The control panel of an outdoor mower sits under a hinged cover, but rain and wet fingers still get to it. We need something over it that keeps water out, lets the display be read, and lets five push buttons be pressed through it.

The panel is a flat plastic plateau, 68 x 120 mm, with 8 mm corners and an upper edge rounded by 2.8 mm. From its centre, the display's opening is 34 x 64 mm, centred at x 6. The button holes, 11 mm wide, are at x -23 and y -36, -18, 0, 18 and 36. The buttons lie just under the surface and need only a light push. Volume is 30,000 a year, and the price matters.

One clear sheet without any hole covers display and buttons together, so its outer edge is the only place where water could get in. I use self-adhesive PET film, 0.18 mm thick: clear, tough, and thin enough to give under a finger across an 11 mm hole.

It must lie on flat plastic all round, or the edge will lift. I stay 3 mm inside the plateau, just clear of its 2.8 mm rounding. That makes the sheet 62 x 114 mm, with 5 mm corners that follow the plateau's.

The narrowest glued band is beside the buttons: the sheet ends at x -31 and the holes at x -28.5, which leaves 2.5 mm. That is little, and the splash test should look there first.

A plain outline like this is cut on a steel-rule die, the cheapest tool there is.

CAD program (build123d, mm):

```python
"""Keypad foil. The panel's centre is at x 63, y 0; z = 0 is the glued face."""

import math
from build123d import *

def oblong(x0, x1, y0, y1, radius=0):
    return [(x0, y0, radius), (x1, y0, radius), (x1, y1, radius), (x0, y1, radius)]


DRAFT = 1.5
FOIL_MARGIN = 3
CONSOLE = oblong(29, 97, -60, 60, 8)
FOIL_T = 0.18


def lean(height, degrees=DRAFT):
    return abs(height) * math.tan(math.radians(degrees))


def outline(corners, z=0.0, grow=0.0):
    """A closed wire through corners (x, y, radius), listed anticlockwise, grown outward on all sides."""
    spots, edges, ends = [Vector(c[0], c[1], z) for c in corners], [], []
    for k, c in enumerate(corners):
        before, after = (spots[k] - spots[k - 1]).normalized(), (spots[(k + 1) % len(spots)] - spots[k]).normalized()
        turn = math.atan2(before.cross(after).Z, before.dot(after))
        out = (before + after).cross(Vector(0, 0, 1)).normalized()
        spot = spots[k] + out * (grow / math.cos(turn / 2))
        radius = max(c[2] + math.copysign(1, turn) * grow, 0.3) if len(c) > 2 and c[2] else 0
        reach = radius * math.tan(abs(turn) / 2)
        ends.append((spot - before * reach, spot - out * math.copysign(radius * (1 / math.cos(turn / 2) - 1), turn), spot + after * reach, radius))
    for k, (start, middle, end, radius) in enumerate(ends):
        edges.append(Edge.make_line(ends[k - 1][2], start))
        if radius:
            edges.append(Edge.make_three_point_arc(start, middle, end))
    return Wire(edges)


def stack(corners, *levels):
    """A drafted body on one outline, through levels (z, grow)."""
    return Solid.make_loft([outline(corners, z, grow) for z, grow in levels], ruled=True)


def prism(corners, z0, z1, draft=0.0, grow=0.0):
    """The outline at z0 carried to z1, widening by the draft."""
    if not draft:
        return Solid.extrude(Face(outline(corners, z0, grow)), (0, 0, z1 - z0))
    return stack(corners, (z0, grow), (z1, grow + math.copysign(lean(z1 - z0, draft), draft)))


with BuildPart() as foil:
    add(prism(CONSOLE, 0, FOIL_T, grow=-FOIL_MARGIN))

result = foil.part
```
